This is the skin of the front hood on a tracked carrier, over a warm oil tank, valves and electronics; 200 a year. Distances are rearward from the tracks' front and up from the ground. Behind it, from 698 mm, a fixed cowl has a section 610 mm wide and 893 mm high, with 55 mm bevels at the top. In front a flat nose plate leans back 15 degrees from (50, 585), in a section 426 mm wide and 772 mm high at 100 mm, with 32 mm bevels. The hood swings up 75 degrees about (722, 876), on lugs welded under its top 190 mm from the centre line; a 250 N gas strut pushes on another lug at (530, 838). A latch with a 22 mm neck sits in each side at (668, 690). A fuel cap below reaches 756 mm, at 360 mm. Rain, branches and washing reach it.

The skin must run evenly from the small nose section to the cowl's. If both sections have the same five flats at the same angles, each flat stays plane between them. Top, bevels and sides then fold from one sheet along four straight lines, with no seam for water or rust.

I use 2 mm DC01, laser-cut and then folded to a 10 mm inside radius. The folds and bevels stiffen the top against branches and the strut's push. The front edge is cut to the nose's 15-degree lean. The rear edge stops at 695 mm, 3 mm short of the cowl, and the lower edge at 585 mm. At the fuel cap the top is about 825 mm high, so it clears it.

Heat from the oil tank leaves through the sides. Each has ten slots 9 mm wide and nineteen 10 mm holes, and each bevel has four more slots. The laser cuts these with the outline, so they add little work. One further slot lies in the top, to the left. The latches sit in 22.5 mm holes.

CAD program (CadQuery, mm):

```python
"""Hood. Top, shoulders and sides are folded from one sheet."""

import math
import cadquery as cq

NECK_HOLE = 22.5
SKIN_T, SKIN_R, HOOD_Z = 2, 12, 585
HOOD_FRONT, HOOD_REAR = (100, 213, 772, 32), (695, 305, 893, 55)  # y, half width, top, shoulder
NOSE_Y = 50
NOSE_LEAN = 15
FRONT_SLOTS = [(92 + 6 * k, 620 + 31 * k, 56) for k in range(4)]  # y of the front end, z, length
REAR_SLOTS = [(600 - 12 * k, 655 + 25 * k, 42 + 12 * k) for k in range(6)]
SLOT_W, VENT_D, VENT_PITCH = 9, 10, 38
VENT_ROWS = [(390, 632, 3), (270, 668, 9), (290, 706, 7)]  # first hole, and how many
SHOULDER_SLOTS = (330, 62, 4, 40)  # first, pitch, how many, length
TOP_SLOT = (122, 143, 44)
LATCH = (668, 690)
X = cq.Vector(1, 0, 0)


def polar(point, distance, angle):
    return point[0] + distance * math.cos(math.radians(angle)), point[1] + distance * math.sin(math.radians(angle))


def hood_section(y):
    """Half width, height and shoulder at y: all three grow evenly from the nose to the cowl."""
    k = (y - HOOD_FRONT[0]) / (HOOD_REAR[0] - HOOD_FRONT[0])
    return [a + (b - a) * k for a, b in zip(HOOD_FRONT[1:], HOOD_REAR[1:])]


def hood_corners(y):
    half, top, shoulder = hood_section(y)
    left = [(half, HOOD_Z), (half, top - shoulder), (half - shoulder, top)]
    return left + [(-x, z) for x, z in reversed(left)]


def hood_plane(k):
    """The left side (0), its shoulder (1) or the top (2): x runs rearward along its lower edge from y = 0, and y up across it."""
    a, b, c = (cq.Vector(x, y, z) for y, (x, z) in ((0, hood_corners(0)[k]), (100, hood_corners(100)[k]), (0, hood_corners(0)[k + 1])))
    return cq.Plane(a, b - a, (b - a).cross(c - a))


NOSE = cq.Plane((0, NOSE_Y, HOOD_Z), X, (0, *polar((0, 0), -1, -NOSE_LEAN)))
HOOD_SIDE = hood_plane(0)
on_side = lambda y, z: (y / HOOD_SIDE.xDir.y, z - HOOD_Z)


def hood_body():
    sections = [
        cq.Wire.makePolygon([cq.Vector(x, y, z) for x, z in hood_corners(y)], close=True)
        for y in (0, HOOD_REAR[0])
    ]
    body = cq.Workplane(obj=cq.Solid.makeLoft(sections, True))
    folds = [e for e in body.edges().vals() if e.BoundingBox().ylen > 100 and e.Center().z > HOOD_Z + 1]
    return body.newObject(folds).fillet(SKIN_R)


body = hood_body().cut(cq.Workplane(NOSE).rect(2000, 2000).extrude(1000))
skin = cq.Shell.makeShell(
    [f for f in body.faces().vals() if f.BoundingBox().ylen > 300 and f.Center().z > HOOD_Z + 1]
)
sheet = cq.Solid.makeSolid(cq.Face.thicken(skin, -SKIN_T).Shells()[0])

side_vents = cq.Workplane(HOOD_SIDE)
for y, z, long in FRONT_SLOTS + REAR_SLOTS:
    side_vents = side_vents.pushPoints([on_side(y + long / 2, z)]).slot2D(long, SLOT_W)
side_vents = (
    side_vents
    .pushPoints([on_side(y + VENT_PITCH * k, z + 2 * k) for y, z, n in VENT_ROWS for k in range(n)])
    .circle(VENT_D / 2)
    .pushPoints([on_side(*LATCH)])
    .circle(NECK_HOLE / 2)
    .extrude(4, both=True)
)

first, pitch, count, length = SHOULDER_SLOTS
shoulder_vents = (
    cq.Workplane(hood_plane(1))
    .pushPoints([(first + pitch * k + length / 2, 31) for k in range(count)])
    .slot2D(length, SLOT_W)
    .extrude(4, both=True)
)

top, (x, y, long) = hood_plane(2), TOP_SLOT
spot = top.toLocalCoords(cq.Vector(x, y, hood_section(y)[1]))
top_vent = (
    cq.Workplane(top)
    .pushPoints([(spot.x, spot.y)])
    .slot2D(long, SLOT_W, 90)
    .extrude(4, both=True)
)

vents = side_vents.union(shoulder_vents).mirror("YZ", union=True).union(top_vent)

result = cq.Workplane(obj=sheet).cut(vents)
```
